We need the main tube of a drop-out fuseholder for 15.5 kV overhead lines. Heights are from its open lower end.

- Inside it sits an arc-quenching fibre liner, 17.55 mm outside, 12.7 mm in bore and 249 mm long. The liner is made first.
- Bronze ferrules with 25.6 mm sockets go over the ends. The lower one covers 8.5 to 31 mm. The upper one covers the last 30 mm, and its socket floor is at 249 mm.
- Each ferrule carries two opposed 3 mm cross pins, at 21.5 and 234 mm, all parallel to the hinge axis. Their inner ends stand 11 mm from the tube's axis.
- A jig sets the height and direction of the ferrules.

The top is capped, so fault gas pushes the upper ferrule up with 1 kN, and the lower one holds it. It hangs in sun, rain and frost for decades. We need 100,000 a year.

The tube ties two ferrules together during the blast and must not conduct between them once the link has melted. Glass fibre in epoxy does both. It is wound straight onto the liner, so the two need no machined fit and the liner is backed all round.

The 25.4 mm outside leaves 0.1 mm a side in the sockets for epoxy. With a 17.6 mm bore the wall is 3.9 mm. Beside the pin holes the recoil pulls with 1,000 / 250 mm² = 4 MPa. If all of it is pressure on the bore, that is 1,000 / 127 = 7.9 MPa. The hoop stress is then 7.9 × 12.7 / (2 × 2.2) = 23 MPa where the holes leave 2.2 mm.

The four holes are blind, 1.7 mm deep, so gas finds no way out through them. They are 4 mm wide for 3 mm pins, so the jig and not the drilling places the ferrules; epoxy fills the rest. Paint keeps the sun off the resin.

CAD program (build123d, mm):

```python
"""Fuse tube."""

from build123d import *

TUBE_Z = -3
TUBE_L = 249
TUBE_D = 25.4
TUBE_BORE = 17.6
SOCKET_L = 30
DOWEL_L = 5
DOWEL_IN = 11
DOWEL_Z = 15
DOWEL_HOLE = 4  # a jig sets the ferrules, and their epoxy fills the tube's wider holes round the pins
TOGGLE_Z = 18.5
UP = (Align.CENTER, Align.CENTER, Align.MIN)


def ring(outer, inner, length):
    with BuildPart() as tube:
        Cylinder(outer / 2, length, align=UP)
        Hole(inner / 2)
    return tube.part


def dowel_places(x, z):
    """Two blind cross pins hold each ferrule, and leave the bore clear."""
    return [Pos(x, 0, z) * Rot(turn, 0, 0) * Pos(0, 0, DOWEL_IN) for turn in (90, -90)]


def tube_dowels():
    return dowel_places(0, TOGGLE_Z - TUBE_Z) + dowel_places(0, TUBE_L - SOCKET_L + DOWEL_Z)


with BuildPart() as tube:
    add(ring(TUBE_D, TUBE_BORE, TUBE_L))
    with Locations(tube_dowels()):
        Cylinder(DOWEL_HOLE / 2, DOWEL_L, align=UP, mode=Mode.SUBTRACT)

result = tube.part
```
